A plastic cap closes the end of a robot joint over its circuit board. This part seals the seam between cap and housing.

- The housing is a round barrel, 149 mm outside with a 5 mm wall, cut off on a plane tilted 13.5° from square. The seal lies on that cut rim.
- The cap's edge is parallel to the rim. Its screws pull it down on fixed posts, which leave a gap of 1.4 mm all round.
- The cap is printed, so its edge is slightly rough and uneven. Its small screws should not have to press hard.
- Nothing may hang inside the barrel, where wires run along the wall, or show outside it.
- Splashing water; IP54. The cap is opened now and then for service.
- 20 a year.

Fixed posts set the gap at 1.4 mm, so the seal must fill it whatever the print's small errors. Soft closed-cell foam does that with little force; open-cell foam would let water through at so small a squeeze, and solid rubber would push a thin cap out of shape. A 2 mm sheet is squeezed by 30%, which leaves some travel for a rough or uneven edge.

The tilted cut makes the rim slightly oval: 149/cos 13.5° = 153 mm one way and 149 mm the other. The gasket follows it as an oval ring, 152.2 by 148 mm outside. Its outline is a true ellipse: two half circles joined by short straight lines, set back 0.3 mm from the barrel's edge at their ends and sides, would stand out past the barrel by about 0.2 mm between those points, and nothing may show there. The ring is set back 0.5 mm from both edges of the rim, because it is cut square to the sheet: on the tilted rim its edges lean by up to 2 × sin 13.5° = 0.47 mm, outward at one end and into the barrel at the other. This makes the ring about 4 mm wide.

It is a flat shape in soft sheet, so it is cut out in one piece, without a joint that could leak. It is glued to the housing's rim and stays there when the cap comes off.

The model, in build123d:

```python
"""Large cap gasket."""

import math
from dataclasses import dataclass
from build123d import *

CAM_GRIP = 1 / 600  # interference of a wave generator's seat, in diameters: it is tight in the widest H7 bore


@dataclass(frozen=True)
class JointSize:
    name: str
    d: float  # housing
    wall: float  # at the cap seam
    axis: float  # output face to the port's axis
    port: float  # joint axis to the port's face
    top: float  # output face to the top of the cap
    seam: float  # the slanted cap seam, on the axis
    slant: float
    cap_round: float
    band: float  # width of the seam band and of the sleeve under it
    spigot: float  # output flange, and the sleeve's bore
    radial: tuple  # screws under the band: size, length, count
    mouth: tuple  # recess for the clamp ring: diameter, depth
    ring_screws: tuple  # size, length, count, circle
    bearing: tuple  # crossed roller: bore, outside, width
    seal: tuple  # bore, outside, width
    dish: float  # recess in the output flange
    flange_screws: tuple  # size, length, count, circle
    hub_back: float  # the flexspline's seat
    gear: int  # frame size of the strain wave set: pitch circle in tenths of an inch
    spline: tuple  # circular spline: outside, width
    spline_screws: tuple  # size, length, count, circle
    cup: tuple  # flexspline: boss, bore, boss thickness, boss to circular spline
    cup_screws: tuple  # size, length, count, circle
    nut_ring: float  # thickness of the tapped ring inside the flexspline
    cam_hub: float  # the wave generator's hub stands this far past the spline
    ball: tuple  # motor shaft bearings: number, bore, outside, width
    shoulder: float  # of the motor shaft, beside its bearings
    tube: tuple  # cable tube: outside, wall
    bush: tuple  # steadies the cable tube in the motor shaft: outside, length
    web: float  # back of the wall between gear and motor
    motor: tuple  # stator outside, stack, length over windings, stator bore, rotor bore
    star: tuple  # brake star: outside, hub, its seat on the shaft, thickness, screw circle of its clutch plate, radius of the pin
    star_arm: tuple  # width at the hub and at the tip, radius at the root
    pin: tuple  # brake pin, and the thread on its solenoid's nose
    spring: tuple  # wave spring of the brake's clutch: sheet, waves
    preload: tuple  # wave washer behind the floating motor bearing: sheet, waves
    bell: tuple  # end bell: outside, inside, screw circle, screw length
    posts: tuple  # standoffs: count, length over the board
    encoder: float  # diameter of both encoder rings
    wire: float  # power wires of 2.5, 1.5 or 0.5 mm2
    bus: tuple  # power plugs beside the board's hole and at its notch, and how far the first stands from the axis
    bridge: tuple  # the first transistor of the board's three half bridges
    rated: float
    peak: float
    speed: float
    grams: tuple  # circular spline, flexspline, wave generator, stator, rotor, outer and inner bearing ring
    motor_torque: float

    r = property(lambda s: s.d / 2)
    seat = property(lambda s: s.d - 2 * BAND_SUNK)
    band_bore = property(lambda s: s.seat - BAND_STRETCH)
    pitch_d = property(lambda s: s.gear * 2.54)
    bearing_z = property(lambda s: s.mouth[1])
    bearing_back = property(lambda s: s.bearing_z + s.bearing[2])
    hub_z = property(lambda s: s.bearing_z + FLANGE_PILOT)
    cup_screw_z = property(lambda s: s.hub_z + s.cup_screws[0] + 1)
    spider_z = property(lambda s: s.dish_z + 2)
    ring_z = property(lambda s: RING_SUNK + s.ring_screws[0])
    dish_z = property(lambda s: -SEAM_GAP - s.band + DISH_DEPTH)
    spline_z = property(lambda s: s.hub_back + s.cup[3])
    web_z = property(lambda s: s.spline_z + s.spline[1])
    front_z = property(lambda s: s.web_z + s.cam_hub)
    cam_seat = property(lambda s: round((s.ball[1] - SEAT_STEP) * (1 + CAM_GRIP), 2))
    overhang = property(lambda s: (s.motor[2] - s.motor[1]) / 2)
    stack_z = property(lambda s: s.web + 1 + s.overhang)
    winding_top = property(lambda s: s.web + 1 + s.motor[2])
    lead_r = property(lambda s: s.motor[0] / 2 - 4.5)
    star_z = property(lambda s: s.winding_top + 2.5)
    bell_z = property(lambda s: s.winding_top - 2)
    step_z = property(lambda s: s.bell_z + 2)
    spring_z = property(lambda s: s.star_z - SPRING_H)
    star_top = property(lambda s: s.star_z + s.star[3])
    rear_z = property(lambda s: s.star_top + CLUTCH_T + 1)
    bell_top = property(lambda s: s.rear_z + s.ball[3] + PRELOAD_H + 1)
    solenoid_z = property(lambda s: s.bell_top - SOLENOID_SUNK)
    shaft_top = property(lambda s: s.bell_top + READER[2])
    tube_top = property(lambda s: s.bell_top + 2 * READER[2])
    magnet_z = property(lambda s: s.bell_top + (READER[2] - ENCODER_W) / 2)
    bush_z = property(lambda s: s.shaft_top - s.bush[1])
    journal_z = property(lambda s: s.bush_z - 3)
    reader_r = property(lambda s: s.encoder / 2 + AIR_GAP + READER[1] / 2)
    post_turn = property(lambda s: 180 / s.posts[0])
    board_z = property(lambda s: s.bell_top + BOARD_POST)
    board_flat = property(lambda s: s.bell[0] / 2 - BOARD_NOTCH)
    boss_z = property(lambda s: s.board_z + BOARD_T + s.posts[1])
    wire_z = property(lambda s: s.board_z + BOARD_T + PLUG_H)
    gap_r = property(lambda s: (s.bell[0] / 2 + s.r - s.wall) / 2)
    rim_r = property(lambda s: s.r - s.wall - 0.7)
    core = property(lambda s: min(s.wire, MOTOR_CORE))
    port_top = property(lambda s: s.axis + s.spigot / 2 - 9)
    drop_x = property(lambda s: s.bell[0] / 2 + 8)


SEAM_GAP = 1  # between a housing and the sleeve that its output turns
BAND_SUNK = 1.5
BAND_STRETCH = 2
FLANGE_PILOT, DISH_DEPTH, RING_SUNK = 3, 5, 0.5
GASKET_T = 2
GASKET_IN = 0.5  # from both edges of the rim, as the square-cut foam leans 0.47 on the slant
BOARD_T = 1.6
BOARD_NOTCH = 6
BOARD_POST = 12
READER = (17, 9, 5)  # along the ring, away from it, along the shaft
AIR_GAP = 0.3
ENCODER_W = 3.5
SOLENOID_SUNK = 3
PRELOAD_H = 1
SEAT_STEP = 1
CLUTCH_T = 2
SPRING_H = 1.8
PLUG_H = 2.7
MOTOR_CORE = 2.2
LARGE = JointSize("Large", d=149, wall=5, axis=84, port=91, top=170, seam=143, slant=13.5, cap_round=14, band=11, spigot=137, radial=(4, 12, 12),
                  mouth=(142, 10), ring_screws=(5, 12, 8, 131), bearing=(80, 120, 16), seal=(95, 110, 8), dish=108, flange_screws=(6, 30, 12, 68), hub_back=31,
                  gear=32, spline=(110, 14), spline_screws=(5, 25, 12, 100), cup=(52, 26, 6.8, 23.8), cup_screws=(5, 25, 8, 40), nut_ring=6, cam_hub=6.2,
                  ball=(6805, 25, 37, 7), shoulder=30, tube=(18, 1), bush=(20, 20), web=87, motor=(100, 21, 33, 75, 62), star=(84, 62, 51, 1.5, 44, 40), star_arm=(7, 4, 6),
                  pin=(6, 10), spring=(0.6, 5), preload=(0.4, 4), bell=(128, 106, 117, 25), posts=(4, 10), encoder=44, wire=2.6, bus=("XT30", "XT30", 19), bridge=(-19, -27), rated=247, peak=330, speed=120,
                  grams=(445, 178, 267, 670, 235, 402, 298), motor_torque=3.3)
s = LARGE

stretch = 1 / math.cos(math.radians(s.slant))
with BuildPart() as part:
    with BuildSketch():
        Ellipse((s.r - GASKET_IN) * stretch, s.r - GASKET_IN)
        Ellipse((s.r - s.wall + GASKET_IN) * stretch, s.r - s.wall + GASKET_IN, mode=Mode.SUBTRACT)
    extrude(amount=GASKET_T)

result = part.part
```
